Sintered magnets are brittle. Three of them, 16.9 mm outside, 12 mm inside and 60 mm long together, are bonded to a rotor that reaches 20,000 rpm. Should one crack, its pieces must stay where they are.

Design what holds them. The stator's bore is 18.2 mm, and at least 0.3 mm must stay free on each side. At each end of the magnets sits a brass ring of the same outside diameter, 7 mm long. The balancer needs 5 mm of each left bare. The field must pass through your part with little loss, and the cost of the spindle is tight. Yearly need: 2,000.

I use a stock 11/16 inch tube in stainless 304, cut to length. It is barely magnetic, so the field passes, and it needs no tooling. Being metal, it does carry some eddy currents; a wound fibre sleeve would carry far weaker ones, but costs more.

The tube is 17.46 mm outside with a 0.25 mm wall. That leaves 0.37 mm to the stator and about 0.03 mm over the magnets for adhesive. At 64 mm long, it laps each brass ring by 2 mm and so closes the magnets in at both ends.

With all magnets cracked, the wall carries ρω²(R³ - r³) / 3t = 17 MPa, and its own spin adds about 3 MPa. Both are small for this steel.

The model, in CadQuery:

```python
"""Magnet sleeve."""

import cadquery as cq

CORE_L = 60
CAN_D, CAN_WALL, CAN_LAP = 17.462, 0.25, 2  # stock 11/16 in tube

bore = CAN_D - 2 * CAN_WALL
outside = CAN_D
width = CORE_L + 2 * CAN_LAP

result = cq.Workplane("XY").circle(outside / 2).circle(bore / 2).extrude(width)
```
